The part stands on a moving foot and carries an electric lifting slide with a suction cup.

Datum: the foot's top face, at the middle of the post's width.

- Foot: 10 mm aluminium; two M4 screws come up through it, 40 mm apart along the width.
- Slide: 62 mm wide, its back flat on the post from height 27 to 137. It has M5 threads 50 mm apart at heights 57 and 125, which must be reached from the post's far side.
- Guard: a 3 mm clear sheet lies on one narrow edge, with two M4 screws at heights 29 and 97.
- The cup normally presses with 2 N. Run onto something hard, the slide pushes 80 N, acting 80 mm out from the post's middle and 89 mm to one side along its width.
- Indoor machine, 24 pieces a year.

Everything bolts to a plain upright plate, 68 mm wide, 139 mm high and 12 mm thick, in 6061-T6. It stands 3 mm past the slide on each side and 2 mm above it, so the slide's back is fully supported.

The bad case is a cup driven onto something hard: 80 N x 80 mm = 6.4 N m at the foot. The section modulus is 68 x 12² / 6 = 1,632 mm³, which gives 4 MPa; the 89 mm offset along the width adds under 1 MPa. Thickness is decided by the edges, where M4 threads for foot and guard keep 4 mm of metal on each side.

The slide's M5 screws pass through from the back, with heads sunk 5.5 mm so that face stays smooth. The guard's threads lie 28 mm in height from the nearest slide screws, so the blind holes don't meet. The block has no pockets or slopes: saving a few grams wouldn't repay the milling time.

The model, in build123d:

```python
"""Tower post, drawn where it stands in the machine: the brief's datum is at y = -406, z = 141.

Its width runs along y and its height along z. The slide lies on the face x = 21, the guard on the edge y = -440.
"""

import math
from itertools import product as every
from typing import NamedTuple
from build123d import *

Y = Vector(0, 1, 0)
Z = Vector(0, 0, 1)
CUT = Mode.SUBTRACT
STANDING = (Align.CENTER, Align.CENTER, Align.MIN)
PITCH = {3: 0.5, 4: 0.7, 5: 0.8, 6: 1, 8: 1.25, 10: 1.5}
TAP_DRILL = {3: 2.5, 4: 3.3, 5: 4.2, 6: 5, 8: 6.8, 10: 8.5}
CLEARANCE = {3: 3.4, 4: 4.5, 5: 5.5, 6: 6.6, 8: 9, 10: 11}
COUNTERBORE = {3: 6.5, 4: 8, 5: 10, 6: 11, 8: 15, 10: 18}
SCREW_LENGTHS = (6, 8, 10, 12, 16, 20, 25, 30, 35, 40)


class Span:
    """The room of a piece in the frame of its unit: from and to along x, y and z."""

    def __init__(self, x, y, z):
        self.x, self.y, self.z = x, y, z
        (self.x0, self.x1), (self.y0, self.y1), (self.z0, self.z1) = x, y, z
        self.xm, self.ym, self.zm = (sum(ends) / 2 for ends in (x, y, z))
        self.dx, self.dy, self.dz = (high - low for low, high in (x, y, z))


def about(middle, width):
    return (middle - width / 2, middle + width / 2)


def beyond(face, thickness):
    return tuple(sorted((face, face + thickness)))


def grid(*places):
    return list(every(*(p if isinstance(p, (tuple, list, range)) else [p] for p in places)))


def seat(origin, z_dir=Z, x_dir=None):
    return Plane(origin=origin, z_dir=z_dir, x_dir=x_dir).location


def point(place, at):
    return (place * Location(at)).position


def heading(place, way):
    return point(place, way) - place.position


class Screws(NamedTuple):
    """A screwed joint. Its points lie in the face between the pieces, and way leads from there to the heads."""

    d: int
    length: int
    way: Vector
    points: list
    thick: float
    sink: float
    standard: str

    @property
    def bite(self):
        return self.length - self.thick + self.sink

    def at(self, *places):
        return self._replace(way=heading(places[0], self.way), points=[point(place, p) for place in places for p in self.points])


def screws(d, way, thick, points, sink=None, bite=None, standard="ISO4762"):
    """The longest stock screw that enters no further than bite; its head lies flush unless sink is given."""
    sink = d + 0.5 if sink is None else sink
    length = max(n for n in SCREW_LENGTHS if n <= thick - sink + (bite or 2.3 * d))
    return Screws(d, length, way, [Vector(p) for p in points], thick, sink, standard)


def buttons(d, way, thick, points, bite):
    return screws(d, way, thick, points, 0, bite, "ISO7380")


class Guide(NamedTuple):
    """A miniature profile rail along x on z = 0, with its carriage."""

    width: float
    rail_height: float
    pitch: float
    height: float
    block: tuple
    holes: tuple
    length: float = 0

    def rail_screws(self):
        count = int((self.length - 10) // self.pitch) + 1
        return screws(3, Z, self.rail_height, grid([(k - (count - 1) / 2) * self.pitch for k in range(count)], 0, 0), sink=4.5)

    def block_screws(self, thick, grip):
        return screws(3, Z, thick, grid(about(0, self.holes[0]), about(0, self.holes[1]), self.height), thick - grip, 3)


GUIDE_12 = Guide(12, 8, 25, 13, (34.7, 27), (15, 20))
CROSS_GUIDE = GUIDE_12._replace(length=200, block=(45.4, 27), holes=(20, 20))
SLIDE_ROWS = (-12, -46, -80)
SLIDE_FEET = grid(about(0, 50), 0, SLIDE_ROWS[::2])
BASE = Span((-84, 285), (-556, -235), (0, 15))
STAGE = Span(about(165, 60), beyond(-560, 230), beyond(BASE.z1, 45))  # ball-screw stage of the feed
STAGE_BLOCK = Span(about(STAGE.xm, 40), beyond(STAGE.y0 + 14, 56), (BASE.z1 + 10, 62))
CROSS_BEAM = Span((-62, 222), (-482, -470), (STAGE_BLOCK.z1, 118))
CROSS_RANGE, CROSS_X = (-60, 90), 43
CROSS_RAIL = Location((CROSS_X + sum(CROSS_RANGE) / 2, CROSS_BEAM.ym, CROSS_BEAM.z1))
RODLESS = Span(about(CROSS_RAIL.position.X, 240), beyond(CROSS_BEAM.y1, 30), beyond(CROSS_BEAM.z1, -30))
RODLESS_SLIDER = Span(about(CROSS_X, 50), (-461, -443), beyond(CROSS_BEAM.z1, CROSS_GUIDE.height))
TOWER_FOOT = Span((9, 77), (-492, -372), beyond(RODLESS_SLIDER.z1, 10))
TOWER_POST = Span(beyond(TOWER_FOOT.x0, 12), (RODLESS.y1, TOWER_FOOT.y1), (TOWER_FOOT.z1, 280))
TOWER_POST_SCREWS = screws(4, -Z, TOWER_FOOT.dz, grid(TOWER_POST.xm, about(TOWER_POST.ym, 40), TOWER_FOOT.z1))
PICK_SLIDE = Location((TOWER_POST.x1, TOWER_POST.ym, 278), (0, 0, -90))
PICK_SLIDE_SCREWS = screws(5, -Y, TOWER_POST.dx, SLIDE_FEET, bite=10).at(PICK_SLIDE)
GUARD_SHEET = 3
TOWER_GUARD_SCREWS = buttons(4, -Y, GUARD_SHEET, grid(TOWER_POST.xm, TOWER_POST.y0, (170, 238)), 7)


def block(x, y, z, mode=Mode.ADD):
    room = Span(*(sorted(ends) for ends in (x, y, z)))
    with Locations((room.xm, room.ym, room.zm)):
        Box(room.dx, room.dy, room.dz, mode=mode)


def blank(room):
    block(room.x, room.y, room.z)


def drilled(points, way, d, depth):
    with Locations(*[seat(p, way) for p in points]):
        Cylinder(d / 2, depth, align=STANDING, mode=CUT)


def lead_in(points, way, d, size=0.5):
    with Locations(*[seat(p, way) for p in points]):
        Cone(d / 2 + size, d / 2, size, align=STANDING, mode=CUT)


def clearance(*joints):
    """The holes of these joints in the piece that is clamped."""
    for j in joints:
        tops = [p + j.way * j.thick for p in j.points]
        drilled(j.points, j.way, CLEARANCE[j.d], j.thick)
        if j.sink:
            drilled(tops, -j.way, COUNTERBORE[j.d], j.sink)
        if j.standard == "ISO10642":
            lead_in(tops, -j.way, CLEARANCE[j.d], (2.24 * j.d - CLEARANCE[j.d]) / 2)


def thread_depth(joint):
    return math.ceil(joint.bite + 1.5 * PITCH[joint.d])


def drill_depth(joint):
    return thread_depth(joint) + math.ceil(2 * PITCH[joint.d])


def tapped(*joints, through=None):
    """The threads of these joints: through a wall of that thickness, or blind with the drill's run-out."""
    for j in joints:
        drilled(j.points, -j.way, j.d, through or thread_depth(j))
        if not through:
            drilled(j.points, -j.way, TAP_DRILL[j.d], drill_depth(j))


with BuildPart() as post:
    blank(TOWER_POST)
    clearance(PICK_SLIDE_SCREWS)
    tapped(TOWER_POST_SCREWS, TOWER_GUARD_SCREWS)

result = post.part
```
